The pedestal of an industrial robot needs a bottom plate that passes the robot's tilting load into a floor plate. 600 a year, indoors, with coolant splash.

Datum: pedestal centre, x and y in the floor plane.
- Above, an eight-sided trunk is welded on: 524 mm across flats, walls 12 mm, slanted walls 279 mm from the centre. Upright ribs reach 455 mm out along the diagonals and 347 mm along x.
- Below, the floor plate has M20 threads at (±382, ±232) and (±273, ±345).
- Floor anchors with 30 mm washers stand at (±460, ±320) and (±360, ±420), and may be added at (±460, ±120) and (±120, ±450). All these places must stay free.
- Load: 20 kN m of tilt in any direction.

With diagonal tilt the worst bolt pulls 20,000 × √((0.273 / 0.882)² + (0.345 / 0.691)²) = 12 kN, 158 mm outside the trunk; 0.882 and 0.691 m² are the bolts' sums of x² and y². If a strip as wide as the bolt pitch, 157 mm, carried it without the ribs, a 25 mm plate would see 12,000 × 158 / (157 × 25² / 6) = 116 MPa. S235 bears that and welds well.

The plate is laser-cut, 840 mm across, which leaves 15 mm to the nearest anchor washers. A full square would run under the anchors at (±360, ±420), so each corner is clipped by 120 mm.

Eight 22 mm holes clear the M20 bolts. A 360 mm hole inside the trunk takes out 20 kg of steel that carries little. Six 9 mm holes on a 430 mm circle, also inside the trunk, clamp the plate while its upper edge is chamfered 0.5 mm. It is painted after welding.

The part in CadQuery (millimetres):

```python
"""Foot plate."""

import cadquery as cq


def corners(*points):
    return [(sx * x, sy * y) for x, y in points for sx, sy in ((1, 1), (-1, 1), (-1, -1), (1, -1))]


CLEAR = {3: 3.4, 4: 4.5, 5: 5.5, 6: 6.6, 8: 9, 10: 11, 12: 13.5, 16: 17.5, 20: 22}  # ISO 273
EDGE_BREAK = 0.5  # on the open edges of the floor, foot and top plates
FOOT_W, FOOT_CLIP, FOOT_T = 840, 120, 25
CORNER_R = 8
MANHOLE = 360
FOOT_BOLTS = corners((382, 232), (273, 345))
BOLT_D = 20
FOOT_CLAMPS = (430 / 2, 0, 360, 6)  # radius, first angle, sweep, count

plate = (
    cq.Workplane("XY")
    .box(FOOT_W, FOOT_W, FOOT_T, centered=(True, True, False))
    .edges("|Z").chamfer(FOOT_CLIP)
    .edges("|Z").fillet(CORNER_R)
    .faces(">Z").edges().chamfer(EDGE_BREAK)
)

result = (
    plate.faces(">Z").workplane(origin=(0, 0, 0))
    .hole(MANHOLE)
    .pushPoints(FOOT_BOLTS).hole(CLEAR[BOLT_D])
    .faces(">Z").workplane(origin=(0, 0, 0))
    .polarArray(*FOOT_CLAMPS).hole(CLEAR[8])
)
```
